A door lock has a lever that folds into a pocket. This thumb button holds the lever down and releases it when pressed.

Datum: the axis of a fixed 3 mm cross pin. Forward is toward the lever, up is out of the door.
- The pocket is 14.4 mm wide. Its floor is 4 mm below the axis and its end wall 14.5 mm behind.
- The lever's end has a lip, 2 mm thick, from 4 to 6 mm up. It reaches from 1 mm in front of the axis to 0.5 mm behind it. The lever's body begins in front of that. A key cylinder hangs under it: a flange 2.5 mm above the axis, from 4.75 mm in front, and a plug down to 3.2 mm below the axis, from 8 mm in front.
- A spring, 5 mm thick and 9 mm long as fitted, stands 6.5 mm behind the axis on a seat 7 mm below it. It pushes up with 6 N.
- The surrounding plate's face is 9 mm up.
- The lever must snap in by itself when folded.
- 1,200 a year.

I make it a rocker on the pin: hook above, heel in front, thumb face behind. The spring lifts the rear until the heel rests on the pocket's floor, which sets the hook's place.

The hook covers 1.2 mm of the lip, with 0.05 mm above it. It stands over the pin, so a pull on the lever hardly turns the catch. Pressing the rear tips it by 18 degrees, until the tail meets the floor. By then the hook has moved back past the lip's end. At the middle of the thumb face that takes 6 x 6.5 / 5 = 8 N to start.

The front of the hook slopes, so the descending lip pushes it aside. The thumb face stands 2 mm above the plate.

The profile is milled from 6061 aluminium, 14 mm wide for the pocket, and nickel plated. A 5.3 mm blind hole keeps the spring upright.

CAD program (FreeCAD, mm):

```python
"""Lock catch. A rocking button about its pin: a hook over the lever's lip, and a heel that rests on the pocket's floor.
The origin is the pin's axis, with y forward and z up; only POCKET_Z, LIP_Z and CATCH_Z count from a level 7 mm above it."""

from math import cos, radians, sin
import FreeCAD as App
import Part
from FreeCAD import Vector

POCKET_Z = -11
LEVER_W = 14
LIP_Z = -1
PIN_FREE = 3.1
CATCH_Z = -7
CATCH_R = 3.5
PUSH = 18
CATCH_TAIL = (10 * sin(radians(PUSH)) + POCKET_Z - CATCH_Z) / cos(radians(PUSH))  # meets the floor when pushed
CATCH_OUTLINE = [(0, -4), (5.5, -4), (5.5, -0.2), (0.7, 3.5), (0.7, 7.5), (-1, 11), (-9, 11), (-10, 8), (-10, CATCH_TAIL), (-3.5, CATCH_TAIL)]
THROAT_Y, THROAT_W = -1, 3.4  # about the catch's pin
THROAT_TOP = LIP_Z - CATCH_Z + 0.05
SPRING_L = 9
SEAT_D = 5.3
SEAT_DEEP = 3
CATCH_ARM = 6.5

points = [Vector(-LEVER_W / 2, y, z) for y, z in CATCH_OUTLINE]
profile = Part.Face(Part.makePolygon(points + points[:1]))
body = profile.extrude(Vector(LEVER_W, 0, 0))

corner = Vector(0, *CATCH_OUTLINE[-1])
edge = min(body.Edges, key=lambda e: e.CenterOfMass.distanceToPoint(corner))
body = body.makeFillet(CATCH_R, [edge])

throat = Part.makeBox(LEVER_W, 10 - THROAT_Y, THROAT_W, Vector(-LEVER_W / 2, THROAT_Y, THROAT_TOP - THROAT_W))
pin = Part.makeCylinder(PIN_FREE / 2, LEVER_W, Vector(-LEVER_W / 2, 0, 0), Vector(1, 0, 0))
seat = Part.makeCylinder(SEAT_D / 2, SPRING_L, Vector(0, -CATCH_ARM, POCKET_Z - SEAT_DEEP - CATCH_Z))

result = body.cut(throat).cut(pin).cut(seat).removeSplitter()
Part.show(result)
```
